Inside each driven drum of a turf machine, one web carries the drum on its wheel hub, passing up to 850 N m and 3.2 kN of weight into an aluminium shell of 421.6 mm bore. Centred on the axis, the hub offers a 70 mm spigot, a 176 mm face and five M14 threads on a 140 mm circle. Twenty liquid tubes of 8 mm run lengthwise through the drum at 162 mm radius, every 18 degrees, and have to pass; it works in wet and soil, and twenty are needed a year.

The shell is aluminium and the web becomes part of it by welding, so the web is aluminium too: 5052, which welds well and stands the wet uncoated. It is a flat 10 mm disc, laser-cut complete.

Its diameter is 421.2 mm, which leaves 0.2 mm all round to slip it into the shell before welding. The 70.3 mm bore centres it on the spigot, so the bolts need not locate it and have 15.5 mm holes.

At 850 N m each bolt circle position passes 850 / (5 x 0.07) = 2.4 kN, which the clamped joint should hold by friction.

Twenty 16 mm holes let the tubes through with 4 mm to spare on each side, so they do not chafe on a cut edge. Weight on one end of the drum bends the disc, and that remains to be tested.

CAD program (CadQuery, mm):

```python
"""Hub disc."""

import cadquery as cq

CLEAR = {3: 3.4, 5: 5.5, 6: 6.6, 8: 9, 10: 11, 12: 13.5, 14: 15.5}  # clearance holes, ISO 273 medium
WELD_GAP = 0.2
DRUM_R = 220
BAND_T = 4
SHELL_T = 5
SHELL_R = DRUM_R - BAND_T - WELD_GAP
LINES = 20
BOSS_L = 40
TEE_DROP = 18
TEE_SEAT = DRUM_R - BOSS_L
TUBE_R = TEE_SEAT - TEE_DROP
DISC_T = 10
DISC_R = SHELL_R - SHELL_T - WELD_GAP
HUB_PILOT = 70
HUB_PCD = 140
HUB_BOLTS = 5


def drum_web(t, pilot):
    """Disc with a pilot bore and a hole for each tube line."""
    return (
        cq.Workplane("XY")
        .circle(DISC_R)
        .circle(pilot / 2 + 0.15)
        .extrude(t)
        .cut(cq.Workplane("XY").polarArray(TUBE_R, 0, 360, LINES).circle(16 / 2).extrude(t))
    )


def make_hub_disc():
    bolts = (
        cq.Workplane("XY")
        .polarArray(HUB_PCD / 2, 0, 360, HUB_BOLTS)
        .circle(CLEAR[14] / 2)
        .extrude(DISC_T)
    )
    return drum_web(DISC_T, HUB_PILOT).cut(bolts)


result = make_hub_disc()
```
